Under a pool robot, this tube carries soft brush sleeves, 231 mm long in all and 63.7 mm in the bore, that must neither slip round at 3 N m nor creep off. A hub closes its driven end with a flange 68 mm across, a skirt 59.6 mm across and 16 mm deep, two opposite keys 8 mm wide, 7.7 mm long and 63 mm across their tops, and, square to them, two snap barbs 6 mm wide and 61 mm across their tips at 11 mm depth; a free-running 20 mm axle passes right through, and a short drum turning separately on it begins 1 mm past the other end. The roller takes 35 N when the robot stands dry, it must flood and drain, and 60,000 tubes are needed a year.

At 3 N m each of the two keys pushes with 3 / (2 × 0.031) = 48 N. They reach 1.5 mm into the 2 mm wall, over 7.7 mm of length. That is 48 / (1.5 × 7.7) = 4.2 MPa, so plain ABS is enough. It is injection moulded.

The tube is 64 mm outside, which stretches the sleeves by 0.3 mm. Four lengthwise ribs, 1.2 mm high, carry the torque into the brush, since grip alone could slip when wet. Two low lips at the free end stop the sleeves; the driven end stays clear for pushing them on, and the hub's flange then holds them there.

The hub centres one end only. A web 150 mm in runs on the axle with 0.3 mm of play and carries the rest. Hub and web, 150 mm apart, keep the tube from tipping. The web's 8 mm collar spreads the load on the axle, and six 9 mm holes let water through. The web also divides the cores: one 147.5 mm deep, the other 81 mm, both drafted. Notches take the keys, and two windows take the barbs.

The model, in CadQuery:

```python
"""Roller tube."""

import math
import cadquery as cq

UP, DOWN = (0, 0, 1), (0, 0, -1)
SIDES = (1, -1)
DRAFT = 0.6  # bosses, ribs and bores
WALL_DRAFT = 1
SKIN = 2.5  # the web's thickness
SKIN_COVE = 1.2
TUBE_D, TUBE_BORE, TUBE_X = 64, 60, 151
TUBE_RIB_W, TUBE_RIB_H, TUBE_RIBS = 3, 1.2, 4
KEY_W, KEY_L = 8, 8
CENTRE_BRUSH_X = 80
HUB_BARB_W = 6
HUB_BARB_Z = 11
WET_PLAY = 0.3
TUBE_L = TUBE_X + CENTRE_BRUSH_X
TUBE_WEB = 150
WEB_COLLAR = 8
TUBE_LIP = (1, 1.2, 24)  # height, width and length of the two lips that keep the brushes on
AXLE_D = 20


def slope(degrees):
    return math.tan(math.radians(degrees))


def cone(at, way, d, length, draft=DRAFT):
    """A boss or a core pin, d across at its foot, that narrows along its way."""
    return cq.Solid.makeCone(d / 2, d / 2 - length * slope(draft), length, cq.Vector(*at), cq.Vector(*way))


def turned(*points):
    """A polygon of (r, z) points, revolved about z."""
    return cq.Workplane("XZ").polyline(points).close().revolve(360, (0, 0, 0), (0, 1, 0))


def key_notch():
    return (
        cq.Workplane("XY", origin=(30, 0, 1))
        .rect(20, KEY_W + 0.4)
        .workplane(offset=-KEY_L - 1)
        .rect(20, KEY_W)
        .loft(ruled=True)
    )


def tube_rib(length):
    r, w = TUBE_D / 2, TUBE_RIB_W / 2
    return (
        cq.Workplane("XY")
        .polyline([
            (r - 0.6, -w - TUBE_RIB_H - 0.7),
            (r + TUBE_RIB_H, -w + 0.7),
            (r + TUBE_RIB_H, w - 0.7),
            (r - 0.6, w + TUBE_RIB_H + 0.7),
        ])
        .close()
        .extrude(length / 2, both=True)
    )


def barb_window():
    start, end = TUBE_BORE / 2 - 2, TUBE_D / 2 + 1
    width, height = HUB_BARB_W + 1, 4.2
    growth = 2 * (end - start) * slope(WALL_DRAFT)
    return (
        cq.Workplane("XZ", origin=(0, -start, -HUB_BARB_Z - 2))
        .rect(width, height)
        .workplane(offset=end - start)
        .rect(width + growth, height + growth)
        .loft(ruled=True)
    )


def brush_tube(length, web):
    """From the hub at z = 0 to the lips at -length. The web runs on the axle; water passes through it."""
    r, (lip_h, lip_w, lip_l), bore = TUBE_D / 2, TUBE_LIP, AXLE_D + WET_PLAY
    body = cq.Workplane("XY").circle(r).extrude(-length)

    lips = turned(
        (0, lip_w - length),
        (r, lip_w - length),
        (r + lip_h, lip_w - 0.2 - length),
        (r + lip_h, -length),
        (0, -length),
    ).intersect(cq.Workplane("XY").box(lip_l, 80, 2 * length))
    body = body.union(lips)

    rib = tube_rib(length - 6).translate((0, 0, -length / 2))
    for i in range(TUBE_RIBS):
        body = body.union(rib.rotate((0, 0, 0), (0, 0, 1), 45 + i * 360 / TUBE_RIBS))

    body = (
        body
        .cut(cq.Workplane(obj=cone((0, 0, 0), DOWN, TUBE_BORE, web - SKIN, 0.5)))
        .cut(cq.Workplane(obj=cone((0, 0, -length), UP, TUBE_BORE, length - web)))
        .union(cq.Workplane(obj=cone((0, 0, -web), UP, bore + 5, WEB_COLLAR)))
    )
    body = (
        body
        .edges(cq.selectors.BoxSelector((-40, -40, -web - 0.1), (40, 40, SKIN - web + 0.1)))
        .fillet(SKIN_COVE)
    )

    body = body.cut(turned(
        (0, -web),
        (bore / 2 + 0.8, -web),
        (bore / 2, 0.8 - web),
        (bore / 2 + 0.06, WEB_COLLAR - web - 0.8),
        (bore / 2 + 0.8, WEB_COLLAR - web),
        (0, WEB_COLLAR - web),
    ))

    pin = cone((0, 0, -web - 1), UP, 9, SKIN + 2, -2)
    body = body.cut(
        cq.Workplane("XY")
        .polarArray(TUBE_BORE / 2 - 8, 0, 360, 6)
        .eachpoint(lambda loc: pin.moved(loc))
    )

    for shape in (key_notch(), barb_window()):
        for side in SIDES:
            body = body.cut(shape.rotate((0, 0, 0), (0, 0, 1), 0 if side > 0 else 180))
    return body


result = brush_tube(TUBE_L, TUBE_WEB)
```
